This wrap holds an air-driven rehabilitation glove on a right wrist. x runs toward the fingertips, y toward the thumb.

The hand's back panel is sewn on along x = 12, from y = -44 to 42.5 mm. Behind that line the wrist narrows by 13° on the little-finger side and 16° on the thumb side. Wrist and wrap together are 36 mm deep.

Air-tube sockets are sewn on at (-2.5, 35.5), (2, 13), (-0.5, -10.5) and (5, -37.5). A fifth sits on the thumb side, 27 mm behind the front edge and 13.5 mm below the back; its tube runs 65° downward, and a thumb sleeve is sewn square across it 9 mm ahead. Each pushes rearward with up to 13 N.

The other hand closes it. A 20 x 22 mm hook patch, sewn inside the thumb-side flap with its 22 mm side across the wrist and its middle at (-35, -3) when closed, and a palm strap's hook must grip its outside. Expect sweat. We need 20,000 a year.

One piece of 2 mm faced neoprene does the whole job, so no seam crosses the wrist. Its outer face is loop, which lets both hooks grip without extra patches. It is cut flat on a steel-rule die.

The four finger sockets push with 4 x 13 = 52 N in all. The front seam line is 86.5 mm long, so the cloth there sees 52 / (86.5 x 2) = 0.3 MPa, which is little.

The wrap runs 70 mm along the wrist, and its sides follow the 13° and 16° tapers so that it does not gape at the rear. The thumb-side edge is cut back obliquely to meet the sleeve.

Two flaps close it under the wrist. The one from the little-finger side reaches 28 mm past its bend; the thumb-side one reaches 40 mm and closes over it. Their corners are rounded at 6 to 9 mm.

The thumb-side flap takes its size from its hook patch. On a flap of 32 to 37 mm that draws in by 4 mm at the rear, two of the patch's corners would hang almost 3 mm over the free end, where they cannot be sewn down. So this flap is 40 mm long across its whole width, and its rear edge runs square to the bend; that leaves 2 mm of cloth round the patch.

CAD program (CadQuery, mm):

```python
"""Wrist wrap, drawn closed as it is worn. z = 0 is the axis of the finger tubes, 11.5 above the outer face of the wrap's back."""

import math
import cadquery as cq

CLOTH_T, CLOTH_Z = 2, -11.5
WRAP_FRONT, WRAP_REAR, WRAP_DEPTH = 12, -58, 36
ULNAR_Y, RADIAL_Y, ULNAR_TAPER, RADIAL_TAPER, ULNAR_LEAN = -44, 42.5, 13, 16, 28
HOOK_T = 1
EDGE_R, PALM_R = 6, 13  # radii of the fabric's middle
THUMB_ALONG, THUMB_DOWN, THUMB_ANGLE, THUMB_START = -27, 6.5, 65, 9
RADIAL_SIDE = cq.Location((WRAP_FRONT, RADIAL_Y, 0), (0, 0, 1), RADIAL_TAPER)


def on_side(side, points):
    """Points (along, outward[, corner radius]) of a blank's side, in the blank's own frame."""
    return [(*(side * cq.Location((u, v, 0))).toTuple()[0][:2], *radius) for u, v, *radius in points]


def girth(rolls):
    """The flat width that a side's rolls, each (flat before it, radius, angle), take up."""
    return sum(flat + radius * math.radians(angle) for flat, radius, angle in rolls)


def draped(outline, sides, level, thick=CLOTH_T):
    """A fabric blank whose middle stays flat at level, and whose sides (frame, rolls) roll downward."""
    far = 400
    blank = cq.Workplane("XY", origin=(0, 0, -thick / 2)).polyline([p[:2] for p in outline]).close().extrude(thick)
    for x, y, radius in (p for p in outline if len(p) == 3):
        blank = blank.edges(cq.selectors.NearestToPointSelector((x, y, 0))).fillet(radius)
    sheet = blank.val()

    def zone(side, a, b):
        return cq.Solid.makeBox(2 * far, b - a, 10).moved(side * cq.Location((-far, a, -5)))

    parts = sheet.cut(*[zone(side, 0, far) for side, _ in sides]).Solids()
    for side, rolls in sides:
        corners = on_side(side.inverse, [p[:2] for p in outline])
        edges = [(p, q) for p, q in zip(corners, corners[1:] + corners[:1]) if abs(p[1] - q[1]) > 1e-6]
        place, s = side, 0
        for flat, radius, angle in [*rolls, (far, 0, 0)]:
            if flat:
                strip = sheet.intersect(zone(side, s, s + flat))
                parts += [solid.moved(place * cq.Location((0, -s, 0)) * side.inverse) for solid in strip.Solids()]
            place, s = place * cq.Location((0, flat, 0)), s + flat
            if angle:
                arc, ribs = radius * math.radians(angle), []
                for k in range(7):
                    v = s + arc * k / 6
                    us = [p[0] + (q[0] - p[0]) * (v - p[1]) / (q[1] - p[1])
                          for p, q in edges if min(p[1], q[1]) - 1e-6 <= v <= max(p[1], q[1]) + 1e-6]
                    here = place * cq.Location((0, 0, -radius), (1, 0, 0), -angle * k / 6) * cq.Location((0, 0, radius))
                    rib = [(min(us), 0, -thick / 2), (max(us), 0, -thick / 2), (max(us), 0, thick / 2), (min(us), 0, thick / 2)]
                    ribs.append(cq.Wire.makePolygon(rib, close=True).moved(here))
                parts.append(cq.Solid.makeLoft(ribs))
                place, s = here, s + arc
    cloth = parts[0].fuse(*parts[1:], tol=1e-4).clean()
    return cq.Workplane(obj=cloth).translate((0, 0, level))


CLOTH_MID = CLOTH_Z - CLOTH_T / 2
ULNAR_SIDE = cq.Location((WRAP_FRONT, ULNAR_Y, 0), (0, 0, 1), 180 - ULNAR_TAPER)
LEAN = math.radians(ULNAR_LEAN)
ULNAR_FACE = (WRAP_DEPTH - 2 * CLOTH_T - HOOK_T - EDGE_R * (1 + math.sin(LEAN)) - PALM_R * (1 - math.sin(LEAN))) / math.cos(LEAN)


def wrist_wrap_blank():
    """The flap from the thumb's side closes over the other one, hook on loop."""
    ulnar = [(0, EDGE_R, 90 + ULNAR_LEAN), (ULNAR_FACE, PALM_R, 90 - ULNAR_LEAN)]
    radial = [(0, EDGE_R, 90), (WRAP_DEPTH - CLOTH_T - EDGE_R - PALM_R, PALM_R, 90)]
    u_end, r_end = ((WRAP_FRONT - WRAP_REAR) / math.cos(math.radians(a)) for a in (ULNAR_TAPER, RADIAL_TAPER))
    u_all, r_all, r_edge, r_face = girth(ulnar), girth(radial), girth(radial[:1]), girth(radial[:1]) + radial[1][0]
    turn = math.radians(THUMB_ANGLE)

    def seam(v):
        return THUMB_ALONG + (THUMB_START - (v - r_edge - THUMB_DOWN) * math.sin(turn)) / math.cos(turn)

    outline = on_side(ULNAR_SIDE, [(u_end, 0), (u_end, girth(ulnar[:1])), (u_end, u_all), (u_end - 4, u_all + 28, 6), (30, u_all + 28, 6), (26, u_all),
                                   (8, girth(ulnar[:1]) + ULNAR_FACE), (1.2, girth(ulnar[:1])), (0, 0)])
    outline += on_side(RADIAL_SIDE, [(0, 0), (-2, r_edge), *[(seam(v), v) for v in (r_edge + THUMB_DOWN, r_face)], (-44, r_all), (-38, r_all + 40, 9),
                                     (-r_end, r_all + 40, 8), (-r_end, r_all), (-r_end, 0)])  # long and square enough to carry the whole hook patch
    return outline, [(ULNAR_SIDE, ulnar), (RADIAL_SIDE, radial)], CLOTH_MID


result = draped(*wrist_wrap_blank())
```
